The forearm of a robot for 100 kg loads turns in a crossed roller bearing, and this piece holds the bearing's outer ring to the fixed gear case, against 9,400 N m of tilt in an emergency stop. Depths count from the gear set's output face: the ring, 240 mm across, lies at 13 to 38 mm, with a shim, 225 mm in bore and nominally 0.5 mm thick, before it, which is picked from grades of 0.35 to 0.75 mm in steps of 0.05 mm, with one 0.025 mm foil at most, for a nip of 0.02 to 0.045 mm; the case has a 240 mm spigot from 38 mm to its joint face at 41 mm, which is 276 mm across with twelve M8 holes on 258 mm, from 15°. A turning flange, 232 mm across, ends at 5 mm depth, and its 195 mm collar passes inside. Build 300 a year.

Ring and spigot share one diameter, so a single 240 mm bore, finish-turned in one pass, centres the cap on the case and the bearing in the cap. I turn it from a C45 ring, with seat, lip and joint face in one chucking so that they stay true to each other.

At the front a lip, 6.5 mm thick and 225 mm in bore, presses on the shim. It begins at 6 mm depth, which leaves 1 mm to the turning flange. The joint face stops 0.03 mm short of the case, so the screws nip the outer ring before the joint closes. Machining tolerances could swallow so small a gap, so ring and room are measured and the shim is picked to suit. The foil halves the step between grades to 0.025 mm, which is all that the nip may vary.

The outside is 276 mm, flush with the case, and gives an 18 mm wall for the M8 holes. The tilt pulls the worst screw with 4 × 9,400 / (12 × 0.258) = 12 kN. A class 12.9 screw keeps about 28 kN, so the joint stays shut. A notch in the rim takes a gauge for setting the axis to zero.

The part in OpenSCAD (millimetres):

```openscad
// Bearing cap.

$fn = 96;

LEAD = 0.8;  // lead-in chamfer of pilots and seats
NIP = 0.03;  // by which a cap or collar on its shim stands off its joint face before the screws are drawn
NOTCH_WIDTH = 10;  // at zero, a flat gauge enters a notch on either side of each joint
NOTCH_DEPTH = 4;
NOTCH_LENGTH = 24;
CLEARANCE = 9;  // M8

FLANGE = 276;
HEAD = 41;
CASE_CIRCLE = 258;
CASE_SCREWS = 12;

ROLLER_BEARING = 240;  // outside diameter
ROLLER_AT = 13;
ROLLER_SEAT_SHOULDER = 225;
ROLLER_LIP = 6.5;
SHIM_T = 0.5;
SHIM_AT = ROLLER_AT - SHIM_T;

ROLLER_CAP_FROM = SHIM_AT - ROLLER_LIP;
ROLLER_CAP_TO = HEAD - NIP;

// A diameter with both edges chamfered.
function band(d, low, high, c = 0.5) =
    [[d / 2 - c, low], [d / 2, low + c], [d / 2, high - c], [d / 2 - c, high]];

// The bore, from the top down.
function recess_above(d, floor, mouth) =
    [[d / 2 + LEAD, mouth], [d / 2, mouth - LEAD], [d / 2, floor]];

function recess_below(d, mouth, floor) =
    [[d / 2, floor], [d / 2, mouth + LEAD], [d / 2 + LEAD, mouth]];

module oblong(length, width, radius) {
    offset(r = radius)
        square([length - 2 * radius, width - 2 * radius], center = true);
}

module lathe_body() {
    rotate_extrude($fn = 360)
        polygon(concat(
            band(FLANGE, ROLLER_CAP_FROM, ROLLER_CAP_TO, 1),
            recess_above(ROLLER_BEARING, SHIM_AT, ROLLER_CAP_TO),
            recess_below(ROLLER_SEAT_SHOULDER, ROLLER_CAP_FROM, SHIM_AT)
        ));
}

module case_screws() {
    for (k = [0 : CASE_SCREWS - 1])
        rotate([0, 0, 15 + 360 * k / CASE_SCREWS])
            translate([CASE_CIRCLE / 2, 0, ROLLER_CAP_FROM - 1])
                cylinder(d = CLEARANCE, h = ROLLER_CAP_TO - ROLLER_CAP_FROM + 2);
}

// A notch in the underside, open to the rim.
module zero_notch() {
    translate([0, -FLANGE / 2, ROLLER_CAP_FROM - 1])
        linear_extrude(NOTCH_DEPTH + 1)
            oblong(NOTCH_WIDTH, NOTCH_LENGTH, NOTCH_WIDTH / 2 - 0.5);
}

difference() {
    lathe_body();
    case_screws();
    zero_notch();
}
```
